- Upper part of a toy robot's foot: it carries the leg and covers the drive.
- Datum: x from the foot's middle, y back, z from the floor, mm.
- Sole: top at z 9, screws from below at (−13, 14) and (13, −30), each with a locating socket in the top, 4.8 mm wide and 1 mm deep.
- Leg: 8.4 mm journals enter from both sides at y 0, z 48, with shoulders 19.6 apart. It swings ±10°. Its heel is two cheeks of radius 21, centred at y 25, z 42, whose inner faces stand 22.2 either side.
- A 1.2 mm steel link comes down to a 3 mm pin at y 12, z 48.
- A 9 mm coil spring pushes backward with 8 N at z 69; its rear end is at y 1.6. The motor's plug, 8 × 4.5, must pass up below it.
- Gear case to hold down: x 4.5 to 17.4, top z 24.9. Wheel: 30 × 8 at y 27, z 15.
- The foot cover's walls stand 27 to 30 either side. Its 5.5 mm screw post comes down to the sole at (−16.5, 35).
- Load: 30 N on one ankle. 200,000 a year.

Everything here stacks upward from the sole, so I draw it as one ABS moulding pulled upward. Only the two pivot holes need a side core. Walls are 1.6 mm.

A low skirt fills the foot cover, hollowed to clear the heel by 0.5 mm at its lowest. A hump over the drive rises to z 27.5, with an arch for the wheel that is 11.7 mm wide at the sole and narrows upward for draft. Three ribs inside reach 0.04 mm below the gear case's top and clamp it.

The ankle sits in a tower up to z 56. Its 8.6 mm holes run on the journals: 30 N over two 1.6 mm walls is about 1 MPa. The link enters by a slot, and its pin is pressed into 2.98 mm holes.

On the tower stands a horn for the spring, with a small blade inside the coil. A window below lets the plug through and leaves two legs, 3.7 × 2.2 mm. The 8 N at 13 mm would bend them at 17 MPa, so two sloping gussets back them.

The part in build123d (millimetres):

```python
"""Instep."""

import math
from bisect import bisect
from functools import cache
from itertools import accumulate
from build123d import *

def tan(degrees):
    return math.tan(math.radians(degrees))


def polar(r, degrees, centre=(0, 0)):
    return centre[0] + r * math.cos(math.radians(degrees)), centre[1] + r * math.sin(math.radians(degrees))


def rect(u0, u1, v0, v1, r=0):
    (u0, u1), (v0, v1) = sorted((u0, u1)), sorted((v0, v1))
    return [(u0, v0, r), (u1, v0, r), (u1, v1, r), (u0, v1, r)]


ANKLE = (0, 48)
HIP_SWING = 10
WALL, THIN, RIB_DRAFT, END_DRAFT = 2.0, 1.6, 0.6, 1.0
SHUT_DRAFT = 3.0  # of the edges of openings, where a mould's halves shut on each other
SCREW, SMALL = 2.6, 2.2
PILOT, BOSS = {SCREW: 2.0, SMALL: 1.7}, {SCREW: 5.5, SMALL: 4.7}
SPIGOT = 1.0
LEAD_IN = 0.3
INSTEP = [(-35, -29.3, 29.3, 0, 40, 2.5), (-27, -29.2, 29.2, 0, 35, 2.6), (-10, -28.4, 28.4, 0, 34, 2.5), (22, -26.4, 26.4, 0, 31, 2.1)]
SOLE_TOP = 9
HEEL = (25, 42)
HEEL_R = 21
GUARD_Y = -14
HUMP = [(-21.3, -10, 4), (21.3, -10, 4), (21.3, 41.5, 4), (-10.5, 41.5, 4), (-10.5, 30, 2), (-21.3, 30, 4)]
HUMP_TOP, TOWER, TOWER_TOP = 27.5, rect(-10, 10, -8, 18.5, 4), 56
LINK_OFFSET, LINK_PIN, ANKLE_JOURNAL = 12, 3, 8.4
LINK_FOOT = (ANKLE[0] + LINK_OFFSET, ANKLE[1])
ANKLE_SPRING, ANKLE_SPRING_Z, ANKLE_SPRING_Y = (9, 0.9, 13.5), 69, GUARD_Y + WALL + 0.1  # outer, wire, fitted length
HORN_Y = ANKLE_SPRING_Y + ANKLE_SPRING[2]
HEEL_LOWEST = polar(math.dist(HEEL, ANKLE), math.degrees(math.atan2(HEEL[1] - ANKLE[1], HEEL[0] - ANKLE[0])) - HIP_SWING, ANKLE)
INSTEP_SCREWS = [(-13, 14), (13, -30)]
CASE = rect(-24.7, 39.2, 5.1, 24.9, 3)
LINK_T = 1.2
TOP = Plane.XY                                       # across x, y; height z
SIDE = Plane.YZ                                      # across y, z; height x
LENGTHWISE = Plane((0, 0, 0), (0, 1, 0), (0, 0, 1))  # rows of y, -x, z


def inset(corners, by):
    """An outline of corners (u, v, radius), anticlockwise, moved inward."""
    out = []
    for a, b, c in zip(corners[-1:] + corners, corners, corners[1:] + corners):
        p, q = (Vector(b[:2]) - Vector(a[:2])).normalized(), (Vector(c[:2]) - Vector(b[:2])).normalized()
        moved = Vector(b[:2]) + Vector(-p.Y - q.Y, p.X + q.X) * (by / (1 + p.dot(q)))
        out.append((moved.X, moved.Y, b[2] and max(b[2] - math.copysign(1, p.cross(q).Z) * by, 0.2)))
    return out


def outline(corners, height=0):
    """The closed wire through corners (u, v, radius)."""
    ends, edges = [], []
    for a, b, c in zip(corners[-1:] + corners, corners, corners[1:] + corners):
        at = Vector(*b[:2], height)
        p, q = (Vector(*a[:2], height) - at).normalized(), (Vector(*c[:2], height) - at).normalized()
        half = math.acos(p.dot(q)) / 2
        ends.append((at + p * (b[2] / math.tan(half)), at + (p + q).normalized() * (b[2] / math.sin(half) - b[2]), at + q * (b[2] / math.tan(half))))
    for corner, arc, following in zip(corners, ends, ends[1:] + ends):
        if corner[2]:
            edges.append(Edge.make_three_point_arc(*arc))
        edges.append(Edge.make_line(arc[2], following[0]))
    return Wire(edges)


def slab(plane, corners, h0, h1, draft=1.0, edge=0):
    """An outline, true to size at height h0, drawn to h1 while it leans in by the draft; the far edge may be rounded."""
    if draft:
        solid = Solid.make_loft([outline(corners, h0), outline(inset(corners, abs(h1 - h0) * tan(draft)), h1)], ruled=True)
    else:
        solid = Solid.extrude(Face(outline(corners, h0)), (0, 0, h1 - h0))
    if edge:
        solid = solid.fillet(edge, solid.edges().filter_by_position(Axis.Z, h1 - 0.01, h1 + 0.01))
    return plane * solid


def turned(plane, at, profile):
    """A solid of revolution from corners (radius, height[, rounding]) about the plane's normal through at."""
    face = Face(Plane.XZ * outline([(*p, 0)[:3] for p in profile]))
    return plane * Pos(*at) * Rot(0, 0, 37) * Solid.revolve(face, 360, Axis.Z)


def peg(plane, at, d, h0, h1, draft=1.0, edge=0):
    """A round post of diameter d at h0 that leans in toward h1."""
    return turned(plane, at, [(0, h0), (d / 2, h0), (d / 2 - abs(h1 - h0) * tan(draft), h1, edge), (0, h1)])


def rod(plane, at, d, h0, h1):
    return peg(plane, at, d, h0, h1, 0)


def beyond(plane, side, height=0):
    """All that lies on one side of a height."""
    return slab(plane, rect(-500, 500, -500, 500), height, height + side * 500, 0)


def union(first, *others):
    return first.fuse(*others) if others else first


def section(x, y0, y1, z0, z1, n, mid, slope, side):
    """The outline across X at x: y0 to y1 wide at height mid, z0 to z1 high. n: 2 an ellipse, 6 nearly square. Both halves lean in from mid by slope."""
    y, half, edges = (y0 + y1) / 2, (y1 - y0) / 2, []
    for high, power in [(z1 - mid, n[0]), (z0 - mid, n[1])][side < 0:2 - (side > 0)]:
        lean = min(slope * abs(high), 0.6 * half)
        turns = [k * math.pi / 200 for k in range(201)]
        rise = [math.sin(t) ** (2 / power) if 0 < k < 200 else 0 for k, t in enumerate(turns)]
        fine = [(y + (half - lean * r) * math.copysign(abs(math.cos(t)) ** (2 / power), math.cos(t)), mid + high * r) for t, r in zip(turns, rise)]
        run = [0, *accumulate(math.dist(a, b) for a, b in zip(fine, fine[1:]))]
        spots = [(bisect(run, s := run[-1] * k / 12) - 1, s) for k in range(1, 12)]
        points = [fine[0], *([a + (b - a) * (s - run[i]) / (run[i + 1] - run[i]) for a, b in zip(fine[i], fine[i + 1])] for i, s in spots), fine[-1]]
        ways = [Vector(0, -lean, way * high).normalized() * (run[-1] / 12) for way in (1, -1)]
        edges.append(Edge.make_spline([Vector(x, *p) for p in points], ways, parameters=list(range(13)), scale=False))
    return Wire(edges + [Edge.make_line((x, y0, mid), (x, y1, mid))] * abs(side))


def through(rows, x):
    """The row at x, on curves that pass through the given rows and never overshoot them."""
    rates = [[(v - u) / (b[0] - a[0]) for u, v in zip(a, b)] for a, b in zip(rows, rows[1:])]
    slopes = [rates[0], *([2 * p * q / (p + q) if p * q > 0 else 0 for p, q in zip(a, b)] for a, b in zip(rates, rates[1:])), rates[-1]]
    k = min(max(bisect([r[0] for r in rows], x) - 1, 0), len(rows) - 2)
    h = rows[k + 1][0] - rows[k][0]
    t = (x - rows[k][0]) / h
    return [(1 + 2 * t) * (1 - t) ** 2 * a + t * (1 - t) ** 2 * h * p + t * t * (3 - 2 * t) * b + t * t * (t - 1) * h * q
            for a, b, p, q in zip(rows[k], rows[k + 1], slopes[k], slopes[k + 1])]


def laid(rows, wall, mid, start, end, count):
    """Rows at even steps along the outline, moved inward by wall. An end (depth, fullness across, fullness in height) closes round; one without is cut square."""
    rows = [(*r[:5], *(r[5] if isinstance(r[5], tuple) else (r[5], r[5]))) for r in rows]
    x0, x1 = (r[0] + way * (wall if how else -abs(wall) / 2) for r, way, how in ((rows[0], 1, start), (rows[-1], -1, end)))
    fine = []
    for k in range(241):
        x = x0 + (x1 - x0) * (1 - math.cos(math.pi * (0.012 + 0.976 * k / 240))) / 2
        row, before, after = through(rows, x), through(rows, x - 2), through(rows, x + 2)
        y0, y1, z0, z1 = (row[i] + wall * math.hypot(1, (after[i] - before[i]) / 4) * (1 if i % 2 else -1) for i in range(1, 5))
        fy = fz = 1
        for how, left in ((start, x - x0), (end, x1 - x)):
            if how and left < how[0] - wall:
                fy, fz = ((1 - (1 - left / (how[0] - wall)) ** p) ** (1 / p) for p in how[1:])
        y = (y0 + y1) / 2
        if min(fy, fz) > 0.1:
            fine.append((x, y + (y0 - y) * fy, y + (y1 - y) * fy, mid + (z0 - mid) * fz, mid + (z1 - mid) * fz, *row[5:]))
    run = [0, *accumulate(math.hypot(b[0] - a[0], max(abs(v - u) for u, v in zip(a[1:5], b[1:5]))) for a, b in zip(fine, fine[1:]))]
    spots = [(min(bisect(run, s := run[-1] * k / (count - 1)), len(run) - 1) - 1, s) for k in range(count)]
    return [[a + (b - a) * (s - run[i]) / (run[i + 1] - run[i]) for a, b in zip(fine[i], fine[i + 1])] for i, s in spots]


def body(at, rows, wall=0.0, side=0, mid=0, start=None, end=None, draft=2.0, count=22):
    """A smooth solid through rows, moved inward by wall. side gives the half above or below mid; a room reaches a little past it."""
    parting, mid = mid - side * max(wall, 0) / 5, mid - side * 0.9
    rows = laid(rows, wall, mid, start, end, count)
    near = [(rows[max(k - 1, 0)], rows[min(k + 1, len(rows) - 1)]) for k in range(len(rows))]
    steep = [min(math.hypot(1, max(abs(b[1] - a[1]), abs(b[2] - a[2])) / (b[0] - a[0])), 4) for a, b in near]
    fan = lambda x: Pos(x, 0, mid) * Rot(0, side * END_DRAFT * (rows[0][0] + rows[-1][0] - 2 * x) / (rows[-1][0] - rows[0][0]), 0) * Pos(-x, 0, -mid)
    solid = Solid.make_loft([Location(at) * fan(r[0]) * section(*r[:5], r[5:], mid, tan(draft) * s, side) for r, s in zip(rows, steep)])
    return (solid & beyond(at, side, parting)).solid() if side else solid


def cut(*solids):
    add(list(solids), mode=Mode.SUBTRACT)


def raised(skin, *outlines):
    """Pads that stand as high as a larger skin."""
    add([solid for shape in outlines for solid in (skin & shape).solids()])


def hollow(room, *standing):
    """Takes out the room, but for the bosses and ribs that stand in it."""
    add((room.cut(*standing) if standing else room).solids(), mode=Mode.SUBTRACT)


def rib(plane, u0, u1, v0, v1, tip, side, length=45):
    """A rib with its free edge at height tip; it thickens toward the wall on that side."""
    return slab(plane, rect(u0, u1, v0, v1), tip, tip + side * length, -RIB_DRAFT)


def boss(plane, at, tip, side, d=SCREW, depth=14, length=45):
    """A post for a tapping screw, with its pilot hole; it runs from its tip toward the wall on that side."""
    pilot, r, root = PILOT[d] / 2, BOSS[d] / 2, tip + side * length
    return turned(plane, at, [(pilot, tip), (r, tip), (r + length * tan(RIB_DRAFT), root), (0, root), (0, tip + side * depth), (pilot - depth * tan(RIB_DRAFT), tip + side * depth)])


def spigot(plane, at, tip, side, d=SCREW):
    """The end of a boss, which locates the other half."""
    pilot, r, root, end = PILOT[d] / 2, BOSS[d] / 2 - 0.45, tip + side * 0.5, tip - side * SPIGOT
    return turned(plane, at, [(pilot, root), (r, root), (r, end + side * LEAD_IN), (r - LEAD_IN, end), (pilot, end)])


@cache
def instep_skin(wall):
    return union((body(LENGTHWISE, INSTEP, wall, 1, SOLE_TOP, end=(9, 3, 2), count=14) - rod(SIDE, HEEL_LOWEST, 2 * (HEEL_R + 0.5 + wall), -40, 40)).solid(),
                 slab(TOP, inset(HUMP, wall), SOLE_TOP - wall / 5, HUMP_TOP - wall, 0.7, 2.4 - wall),
                 slab(TOP, inset(TOWER, wall), 20 - wall, TOWER_TOP - wall, 1, 3 - wall))


def instep_pin_holes():
    return [rod(SIDE, ANKLE, ANKLE_JOURNAL + 0.2, -60, 60), rod(SIDE, LINK_FOOT, LINK_PIN - 0.02, -60, 60)]


def instep_wheel_arch():
    return slab(TOP, rect(-6.3, 6.3, 14.6, 48), 0, 31, SHUT_DRAFT)


def instep_link_slot():
    return slab(TOP, rect(-LINK_T / 2 - 0.3, LINK_T / 2 + 0.3, 5.8, 20), TOWER_TOP - 5, TOWER_TOP + 3, -1)


def instep_window():
    """Under the spring's blade; the motor's plug passes through it."""
    return slab(TOP, rect(-3.6, 3.6, -4.8, HORN_Y + 2.8), TOWER_TOP - 3, ANKLE_SPRING_Z - 3.4, SHUT_DRAFT)


top, z = CASE[2][1] - 0.04, ANKLE_SPRING_Z
slope = slab(SIDE, [(0, 50, 0), (16, 50, 0), (HORN_Y + 1, z + 3, 0), (0, z + 3, 0)], -9, 9, 0)
with BuildPart() as instep:
    add(instep_skin(0))
    hollow(instep_skin(THIN), *[boss(TOP, at, SOLE_TOP, 1) for at in INSTEP_SCREWS],
           *[rib(TOP, 6.2, 17, y, y + 1.5, top, 1) for y in (-18, 22, 30)])  # they clamp the gear case on the sole
    add(slab(TOP, rect(-7.2, 7.2, HORN_Y - 0.1, HORN_Y + 2.1, 0.5), TOWER_TOP - 0.5, z + 4.6, RIB_DRAFT))  # horn that seats the ankle spring
    raised(slope, *[slab(TOP, rect(s * 5.2, s * 6.7, HORN_Y + 1, 14), TOWER_TOP - 0.5, z + 4, RIB_DRAFT) for s in (-1, 1)])
    add(slab(TOP, rect(-1, 1, HORN_Y - 3, HORN_Y + 1), z - 3.4, z + 3.4, RIB_DRAFT))
    cut(*instep_pin_holes(), instep_wheel_arch(), instep_link_slot(), instep_window())
    add([spigot(TOP, at, SOLE_TOP, 1) for at in INSTEP_SCREWS])

result = instep.part
```
